- A folding propeller blade for a crop-spraying drone; its rotor turns anticlockwise seen from above.
- Datum: the blade's pivot, 37 mm from the rotor's axis.
- Two blades give 93 N at 3,000 rpm and 190 N at 4,300 rpm, for at most 7 N m.
- A metal eye is built into the root: 16 mm boss, 15 mm high, with a 38 × 4 mm flange at mid-height.
- The root lies in a 15 mm gap, and must turn past a block 22.5 mm from the pivot.
- To clear the next rotor by 200 mm, the tip stays within 420 mm of the pivot.
- No flutter below 5,160 rpm, damp and at 40 °C.
- 800 a year.

A twisted blade with a metal eye inside, 800 times a year, is worth a mould: PA6-GF30 is injected round the eye.

The blade reaches 398 mm. Its pitch falls from 20° near the root to 6° at the tip, as the air meets the faster outer part more flatly. The chord is widest, 73 mm, where the speed is low.

The root is 44 mm wide and 15 mm thick. An estimated 4.5 kN at top speed leaves 14 MPa on average in the nylon beside the eye. The shank rises 1°, so that the pull roughly balances the lift's bending.

Glass-filled nylon is flexible, so the sections stay 6.3 mm deep to mid-span and are thickest at a fifth of the chord. Mass held forward delays flutter; in warm, damp nylon the margin is slim, and a first blade must be spun to prove it.

Six flutes under the shank even out the wall for cooling.

The model, in FreeCAD:

```python
"""Blade CCW."""

import math

import FreeCAD as App
import Part
from FreeCAD import Vector

ROOT_T, ROOT_R, EYE_D = 15, 22, 16
EYE_FLANGE, EYE_EDGE, EYE_BLEND = (38, 4), 0.6, 1  # the eye's flange lies in the middle of the root, bevelled at its rim and blended into its boss
BLADE = [(14, ROOT_R, -ROOT_R, 0, ROOT_T, ROOT_T, 0), (24, 21.5, -22.5, 2, 13.4, 9.4, 0), (38, 20.5, -27, 9, 9.6, 4.6, 0.4), (54, 19.5, -38, 15, 6.7, 2.2, 0.9), (70, 19, -48, 19, 6.3, 1.2, 1.1),
         (88, 19, -54, 20, 6.3, 1, 1.2), (112, 19, -54, 18.5, 6.3, 0.9, 1.2), (145, 18, -51, 16, 6.3, 0.9, 1.1), (190, 16.5, -47, 13, 6.3, 0.9, 1), (240, 14.5, -42.5, 10.5, 6, 0.9, 0.9),
         (290, 12, -38, 9, 4.9, 0.9, 0.8), (338, 9.5, -33.5, 7.5, 3.4, 0.9, 0.7), (380, 7, -29, 6, 2, 0.9, 0.6), (398, 3, -7, 6, 1.4, 0.9, 0.2)]
AEROFOIL = [(0, 0, 0), (0.03, 0.6, 0.16), (0.09, 0.92, 0.42), (0.2, 1, 0.75), (0.38, 0.91, 1), (0.58, 0.44, 0.92), (0.8, 0.09, 0.55), (1, 0, 0)]  # shares of chord, thickness and camber
BLADE_CONE, CONE_END, BLADE_BULGE = 1, 70, 0.1  # the shank rises, so that the pull balances the lift at the eye; the edges are rounded by this share of their thickness
GATE_FLAT = 0.2  # the gate is trimmed on a flat at the heel
CORES, CORE_PITCH, CORE_W, CORE_SKIN = 6, 6.7, 2, 4.2  # flutes core out the shank from below, and run with the load
CORE_START, CORE_END, CORE_RAMP = 21.5, 76, 12  # they begin on a circle round the eye and end on a ramp of so many degrees
sin, cos, tan = (lambda a, f=f: f(math.radians(a)) for f in (math.sin, math.cos, math.tan))


def chord_plane(row):
    """The plane of a blade's section, as origin, x and y: x runs along the chord to the leading edge, y up."""
    station, _, _, pitch, *_ = row
    origin = Vector(station, 0, (min(station, CONE_END) - BLADE[0][0]) * tan(BLADE_CONE))
    return origin, Vector(0, cos(pitch), sin(pitch)), Vector(0, -sin(pitch), cos(pitch))


def aerofoil(row):
    """A cambered section with rounded edges; at the root these are as thick as the section."""
    _, lead, trail, _, thick, edge, camber = row
    nose, tail = lead - BLADE_BULGE * edge, trail + BLADE_BULGE * edge
    origin, x_dir, y_dir = chord_plane(row)
    knots = [math.sqrt(t) for t, _, _ in AEROFOIL]

    def at(x, y):
        return origin + x_dir * x + y_dir * y

    def side(way):
        return [at(nose + t * (tail - nose), m * camber + way * (edge + h * (thick - edge)) / 2) for t, h, m in AEROFOIL]

    def spline(points):
        curve = Part.BSplineCurve()
        curve.interpolate(Points=points, Parameters=knots)
        return curve.toShape()

    upper, lower = side(1), side(-1)
    return Part.Wire([spline(upper), Part.Arc(upper[-1], at(trail, 0), lower[-1]).toShape(),
                      spline(lower), Part.Arc(lower[0], at(lead, 0), upper[0]).toShape()])


def solid_blade():
    r, z = ROOT_R - BLADE_BULGE * ROOT_T, ROOT_T / 2
    rim = Part.Arc(Vector(0, r, z), Vector(0, ROOT_R, 0), Vector(0, r, -z)).toShape()
    far_rim = Part.Arc(Vector(0, -r, -z), Vector(0, -ROOT_R, 0), Vector(0, -r, z)).toShape()
    half = Part.Face(Part.Wire([
        Part.LineSegment(Vector(0, r, -z), Vector(0, 0, -z)).toShape(),
        Part.LineSegment(Vector(0, 0, -z), Vector(0, 0, z)).toShape(),
        Part.LineSegment(Vector(0, 0, z), Vector(0, r, z)).toShape(),
        rim]))
    full = Part.Face(Part.Wire([
        rim,
        Part.LineSegment(Vector(0, r, -z), Vector(0, -r, -z)).toShape(),
        far_rim,
        Part.LineSegment(Vector(0, -r, z), Vector(0, r, z)).toShape()]))

    heel = half.revolve(Vector(0, 0, 0), Vector(0, 0, 1), 180)
    neck = full.extrude(Vector(BLADE[0][0], 0, 0))
    shank = Part.makeLoft([aerofoil(row) for row in BLADE[:-1]], True, False, False, 8)
    tip = Part.makeLoft([aerofoil(row) for row in BLADE[-2:]], True, True)
    gate = Part.makeBox(1 + GATE_FLAT, 2 * ROOT_R, 2 * ROOT_T, Vector(-ROOT_R - 1, -ROOT_R, -ROOT_T))
    root = heel.fuse(neck).removeSplitter()
    return root.fuse(shank).fuse(tip).cut(gate).removeSplitter()


def slot(start, end, y, r, z):
    """The outline of a slot along x, between the centres of its round ends."""
    a, b = Vector(start, y - r, z), Vector(end, y - r, z)
    c, d = Vector(end, y + r, z), Vector(start, y + r, z)
    return Part.Wire([Part.LineSegment(a, b).toShape(), Part.Arc(b, Vector(end + r, y, z), c).toShape(),
                      Part.LineSegment(c, d).toShape(), Part.Arc(d, Vector(start - r, y, z), a).toShape()])


def blade_cores(solid):
    """The flutes in the shank's underside, which leave a skin and ribs of even thickness."""
    flutes = []
    for y in (CORE_PITCH * (k - (CORES - 1) / 2) for k in range(CORES)):
        start = math.sqrt(CORE_START ** 2 - y ** 2)
        flutes.append(Part.makeLoft([
            slot(start, CORE_END, y, CORE_W / 2, -ROOT_T),
            slot(start, CORE_END, y, CORE_W / 2 - 2 * ROOT_T * tan(1), ROOT_T)], True, True))
    cores = Part.makeCompound(flutes).common(solid.translated(Vector(0, 0, -CORE_SKIN)))

    origin, _, y_dir = chord_plane(BLADE[3])
    normal = y_dir * cos(CORE_RAMP) + Vector(sin(CORE_RAMP), 0, 0)
    ramp = App.Placement(origin, App.Rotation(Vector(0, 0, 1), normal))
    below = Part.makeBox(400, 400, 200, Vector(-200, -200, -200)).transformed(ramp.toMatrix())
    return cores.common(below)


def eye_profile():
    r, z, (rim, half) = EYE_D / 2, ROOT_T / 2, (size / 2 for size in EYE_FLANGE)
    upper = [(rim, half - EYE_EDGE), (rim - EYE_EDGE, half), (r, half), (r, z), (0, z)]
    return [*((x, -h) for x, h in reversed(upper)), *upper]


def eye():
    points = [Vector(x, 0, z) for x, z in eye_profile()]
    solid = Part.Face(Part.makePolygon(points + points[:1])).revolve(Vector(0, 0, 0), Vector(0, 0, 1), 360)
    # the inside corners between the flange and its boss
    edges = [e for e in solid.Edges
             if isinstance(e.Curve, Part.Circle)
             and abs(e.Curve.Radius - EYE_D / 2) < 1e-4
             and abs(abs(e.Curve.Center.z) - EYE_FLANGE[1] / 2) < 1e-4]
    return solid.makeFillet(EYE_BLEND, edges)


def blade():
    """Pivot on z, tip along +x; it is moulded round its eye."""
    solid = solid_blade()
    return solid.cut(blade_cores(solid)).cut(eye()).removeSplitter()


result = blade()
Part.show(result)
```
